- Two of these carry the rear wing of a wooden toy car; 10,000 a year.
- Datum: y rearward from the floor's rear rim, z up from its top face.
- Floor: 3 ± 0.1 mm thick. In this part's plane it has holes 3 mm long at y -16.5 and y -8, runs on solid to y 7, and then has a slot 3.1 mm wide, open to the rear, to y 14.
- Wing: chord 25 mm, with a tab 5.1 mm wide and 3 mm thick into this part at y 16.75, z 27.5, rear edge raised 10°.
- Loads per plate, at the wing's tab: 5 N forward, rearward or down; 2.5 N sideways.
- Rear axle: crosses above the floor, with its rear edge at y -2.95, from z 5.25 to 8.25.
- Table at z -10.25; ceiling at z 39.75.
- The wing and both plates go onto the car as one, by hand, from behind.

A rearward knock tilts the plate with 5 N x 29 mm = 145 N·mm, which would pull plain pegs out. So the plate hooks around the floor. A jaw with a 2 mm flat rests on the solid part behind the rim, and a foot reaches 21 mm forward underneath. Its toe presses up with 145 / 26 = 5.6 N.

It is laser cut from 3 mm poplar plywood, with the face grain up the leg. The leg widens from 8 to 15 mm downward; 6.25 mm of it stands in the floor's slot, which holds it sideways.

The foot is 6 mm deep, 5.5 mm at the throat, whose middle lies 34 mm below the wing's tab: 5 x 34 / 15 = 11 MPa, or about 34 MPa if only the core ply bears it. It clears the table by just 1.25 mm.

The notch opens by 15°, so the plate goes on tilted forward and swings upright. Tilted, it leaves 3.1 x cos 15° = 2.99 mm, so a 3.1 mm floor has to be pressed in, 0.11 mm tight, much like the pegs. Two 3.1 mm pegs then enter the floor from below. Their friction alone resists a forward knock, 3 to 5 N each, to be tested.

The part in FreeCAD (millimetres):

```python
"""Rear end plate. Its origin is on its front edge, level with the floor's top.

x is the brief's y less 0.25 mm, as this edge stands clear of the floor's rim; y is the brief's z.
TAIL and the names that end in _Y count from the front of the car's deck.
"""

from math import radians, tan

import FreeCAD as App
import Part
from FreeCAD import Vector

T = 3  # every slot follows this: set it to the measured batch of sheet
SPREAD = 0.1  # the sheets of a batch are sorted to T within this
SLOT = T + SPREAD  # the room for one plate
GRIP = 0.1
LEAD_W, LEAD_L = 0.4, 0.6  # the lead-in on both corners of every tab and tenon
GAP = 0.25  # at each cut edge that only guides or passes another
TAB = 5
PEG = 3
TAIL = 122
HOOK_Y = TAIL + GAP  # where the plate passes behind the floor's rim
EAR_L = 7  # the ear: the floor's solid part behind its rim
END_L = 31
END_H = 34.5
END_PANEL_H = 14
END_R = 3
END_PEGS_Y = (105.5, 114)
END_LEG, END_HEEL, END_FOOT_H = 8, 15, 6  # the leg widens down to the foot
END_TOE_Y, END_TOE_H, END_SOLE_Y = 101, 1.5, 120
END_JAW, END_SWING = 2, 15  # the jaw's flat on the floor's ear, and the angle at which it is hooked on
END_PIVOT, END_THROAT_R = EAR_L - GAP - END_JAW, 1
REAR_WING_AT = (16.5, 27.5)
REAR_WING_ANGLE = 10


def sheet(points):
    outline = [Vector(x, y, 0) for x, y in points]
    return Part.Face(Part.makePolygon(outline + outline[:1])).extrude(Vector(0, 0, T))


def tab(width, length=T):
    """A tab that stands out from its root and ends in a lead-in."""
    half, tip, ramp = width / 2, width / 2 - LEAD_W, length - LEAD_L
    return sheet([(-half, 0), (half, 0), (half, ramp), (tip, length), (-tip, length), (-half, ramp)])


def round_corners(body, radius, *corners):
    edges = [
        min(body.Edges, key=lambda edge: edge.CenterOfMass.distanceToPoint(Vector(x, y, T / 2)))
        for x, y in corners
    ]
    return body.makeFillet(radius, edges)


# Its jaw rests on the floor's ear; the foot swings up under the floor, bears there and plugs in
toe, sole, panel = END_TOE_Y - HOOK_Y, -T - END_FOOT_H, END_H - END_PANEL_H
slope, back = tan(radians(END_SWING)), EAR_L + END_THROAT_R / 2
throat = (back, -SLOT - (back - END_PIVOT) * slope)
plate = sheet([(toe, -T - END_TOE_H), (END_SOLE_Y - HOOK_Y, sole), (END_HEEL, sole), (END_HEEL, 0),
               (END_LEG, panel), (END_L, panel), (END_L, END_H), (0, END_H), (0, -T), (toe, -T)])
plate = round_corners(plate, END_R, (END_L, END_H), (END_HEEL, sole))

# The notch for the ear opens by the swing: above in front of the pivot, below behind it
notch = sheet([(0, -T), (END_PIVOT, -SLOT), throat, (back, 0), (END_PIVOT, 0), (0, END_PIVOT * slope)])
plate = plate.cut(notch)
plate = round_corners(plate, END_THROAT_R, throat)
plate = round_corners(plate, END_THROAT_R / 2, (back, 0))

pegs = [tab(PEG + GRIP).translated(Vector(y - HOOK_Y, -T, 0)) for y in END_PEGS_Y]
plate = plate.multiFuse(pegs).removeSplitter()

wing_slot = (
    Part.makeBox(TAB, SLOT, T, Vector(-TAB / 2, -SLOT / 2, 0))
    .rotated(Vector(0, 0, 0), Vector(0, 0, 1), REAR_WING_ANGLE)
    .translated(Vector(*REAR_WING_AT, 0))
)
result = plate.cut(wing_slot)
Part.show(result)
```
